We need the front end of a planetary gearbox. It closes the barrel, carries the output shaft's bearings and passes the gearbox's torque to a torque arm.

Measure from the seam with the barrel, plus toward the shaft's tip. The barrel is 80 mm across, with a 65 mm bore 7.75 deep. On a 72 mm circle it has eight M3 threads, at 20 and 70 degrees in each quarter, and two 4 mm dowels at 0 and 180 degrees, standing out 6 mm. Two sealed 25 x 47 x 12 bearings sit from -6.75 to 5.25 and from 7 to 19. The arm lies flat on the face at +18 and covers it; it has a 60 mm bore and four M6 screws on a 70 mm circle at 45 degrees.

Torque is 110 N m, with rare peaks of 176 N m. The shaft takes 750 N sideways at +40. The gearbox holds grease and reaches 85 °C. Yearly need: 300.

Steel suits this better than aluminium. At 85 °C an aluminium bore would outgrow the bearings by 0.03 mm and let them go; C45 grows with them. One straight bore, 0.01 mm under 47, takes both bearings, and a circlip groove between them sets their places. I turn this bore, the face and the 60 mm pilot in one chucking, so that shaft and arm run true to each other.

At 176 N m each dowel carries 176 / 0.072 = 2.4 kN, which presses its 6 mm of hole with about 100 MPa. The screws only have to clamp. Their heads sit in bores 6 mm deep, because the arm lies on the face. This leaves 1 mm of wall outside the head bores, which carries nothing.

The spigot stops 1 mm short of the barrel's step, so the seam closes first, and it has a groove for an O-ring.

The part in build123d (millimetres):

```python
"""Output flange."""

from collections import namedtuple
from functools import cache
from math import cos, radians, sin, tan
from build123d import *

LEAD = 0.4  # lead-in on shaft ends, spigots and bores
SLIP = 0.03  # spigots and keyed hubs; it comes off the shaft
SEAT = 0.01  # the bore is so much under the bearings' outer rings
PIN_GRIP = 0.02  # the dowel holes are so much over size, so that the flange slips on
PITCH = {3: 0.5, 4: 0.7, 5: 0.8, 6: 1, 8: 1.25}
CLEAR = {3: 3.4, 4: 4.5, 5: 5.5, 6: 6.6}
HEAD_BORE = {3: 6, 4: 7.5}
DRILL_POINT = tan(radians(20))  # height of a 140 degree point over its radius
Bearing = namedtuple("Bearing", "bore outside width")
B6005 = Bearing(25, 47, 12)
Clip = namedtuple("Clip", "size groove thick slot rim")
CLIP_47 = Clip(47, 49.5, 1.75, 1.85, 4.4)  # DIN 472
CORD_GROOVE = 2
CORD_DEPTH = 1.2
FRAME = 80
SEAM = 104
GEAR_FACE = 122
PILOT_D, PILOT_LENGTH, ARM_CIRCLE = 60, 3, 70  # size 80 gearbox face: 60 h7 x 3, four M6 on 70
OUTER_BEARING = 111
INNER_BEARING = OUTER_BEARING - CLIP_47.thick - B6005.width
FRONT_SPIGOT = 65
FLANGE_SCREW_CIRCLE = 72
FLANGE_SCREW_SEAT = 12
ARM_THREAD = 10
DOWEL_DEPTH = 6
FLANGE_DOWEL_DEPTH = DOWEL_DEPTH + 0.3  # the floors of both holes keep the dowel in the middle
Turned = namedtuple("Turned", "outer inner grooves", defaults=((), ()))
Groove = namedtuple("Groove", "d start width inside", defaults=(False,))


def polar(r, angle):
    return r * cos(radians(angle)), r * sin(radians(angle))


def ring_of(d, angles):
    return [polar(d / 2, a) for a in angles]


def contour(z, *steps, side=1, lead=LEAD):
    """(radius, z) along steps of (diameter, the z at which it ends), with a lead-in on every corner that stands out. side is -1 in a bore."""
    points = []
    for k, (d, end) in enumerate(steps):
        r = d / 2
        drops = [side * (r - steps[j][0] / 2) if 0 <= j < len(steps) else r for j in (k - 1, k + 1)]
        first, last = (min(lead, max(drop, 0) / 2) for drop in drops)
        points += [(r - side * first, z), (r, z + first)] if first else [(r, z)]
        points += [(r, end - last), (r - side * last, end)] if last else [(r, end)]
        z = end
    return points


def bore(z, *steps, lead=LEAD):
    return contour(z, *steps, side=-1, lead=lead)


def blind(d, mouth, floor):
    """A drilled hole on the axis, from its floor to a mouth that lies further along z."""
    return [(0, floor - d / 2 * DRILL_POINT), (d / 2, floor), (d / 2, mouth - LEAD), (d / 2 + LEAD, mouth)]


def clip_groove(clip, face, way):
    """The groove of a circlip that bears on face and lies to that side of it."""
    return Groove(clip.groove, min(face, face + way * clip.slot), clip.slot, clip.groove > clip.size)


def cord_groove(d, middle):
    return Groove(d - 2 * CORD_DEPTH, middle - CORD_GROOVE / 2, CORD_GROOVE)


ARM_HOLES = ring_of(ARM_CIRCLE, (45, 135, 225, 315))
FLANGE_HOLES = ring_of(FLANGE_SCREW_CIRCLE, [90 * k + s for k in range(4) for s in (20, 70)])
FLANGE_DOWELS = ring_of(FLANGE_SCREW_CIRCLE, (0, 180))
FLANGE_LENGTH = GEAR_FACE - SEAM
OUTPUT_FLANGE = Turned(
    contour(INNER_BEARING - SEAM, (FRONT_SPIGOT - SLIP, 0), (FRAME, FLANGE_LENGTH), (PILOT_D - SLIP, FLANGE_LENGTH + PILOT_LENGTH)),
    bore(INNER_BEARING - SEAM, (B6005.outside - SEAT, FLANGE_LENGTH + PILOT_LENGTH)),
    [cord_groove(FRONT_SPIGOT, -3.5), clip_groove(CLIP_47, OUTER_BEARING - SEAM, -1)])


def outline(points):
    """A face through (x, y) or (x, y, corner radius)."""
    with BuildSketch() as sketch:
        with BuildLine():
            Polyline([p[:2] for p in points], close=True)
        make_face()
        for x, y, r in (p for p in points if len(p) > 2 and p[2]):
            fillet(sketch.vertices().sort_by_distance((x, y, 0))[0], r)
    return sketch.sketch


def half_section(points):
    return Plane.XZ * outline(points)


def groove_section(groove):
    floor = groove.d / 2
    mouth = floor + (-2 if groove.inside else 2)
    return [(floor, groove.start), (mouth, groove.start), (mouth, groove.start + groove.width), (floor, groove.start + groove.width)]


def turned_section(piece):
    """The half section of a turned piece, with its grooves."""
    (_, start), (_, end) = piece.outer[0], piece.outer[-1]
    inner = list(piece.inner) or [(0, start), (0, end)]
    with BuildSketch() as sketch:
        add(outline(piece.outer + inner[::-1] + [(0, start)] * (inner[0][1] > start)))
        for groove in piece.grooves:
            add(outline(groove_section(groove)), mode=Mode.SUBTRACT)
    return Plane.XZ * sketch.sketch


@cache
def drilled(d, depth):
    """A blind hole with its point and lead-in, into -z."""
    with BuildPart() as hole:
        revolve(half_section([*blind(d, 0, -depth)[:2], (d / 2, -0.3), (d / 2 + 0.3, 0), (0, 0)]), Axis.Z)
    return hole.part


@cache
def tapped(d, depth):
    """A blind thread, and the tap drill's hole two pitches beyond it, into -z."""
    core = d - PITCH[d]
    with BuildPart() as hole:
        revolve(half_section([*blind(core, 0, -depth - 2 * PITCH[d])[:2], (core / 2, -depth), (d / 2, -depth), (d / 2, 0), (0, 0)]), Axis.Z)
    return hole.part


def cut(hole, plane, spots=((0, 0),)):
    with Locations(plane), Locations(*spots):
        add(hole, mode=Mode.SUBTRACT)


def through(d, plane, spots, depth):
    with BuildSketch(plane) as holes:
        with Locations(*spots):
            Circle(d / 2)
    extrude(holes.sketch, -depth, mode=Mode.SUBTRACT)


def above(z):
    return Plane.XY.offset(z)


def below(z):
    """A face that looks down, with x as it is seen from above and y reversed."""
    return Plane((0, 0, z), x_dir=(1, 0, 0), z_dir=(0, 0, -1))


with BuildPart() as part:
    revolve(turned_section(OUTPUT_FLANGE), Axis.Z)
    face = above(FLANGE_LENGTH)
    through(CLEAR[3], face, FLANGE_HOLES, FLANGE_LENGTH)
    through(HEAD_BORE[3], face, FLANGE_HOLES, FLANGE_LENGTH - FLANGE_SCREW_SEAT)
    cut(tapped(6, ARM_THREAD), face, ARM_HOLES)
    cut(drilled(4 + PIN_GRIP, FLANGE_DOWEL_DEPTH), below(0), FLANGE_DOWELS)

result = part.part
```
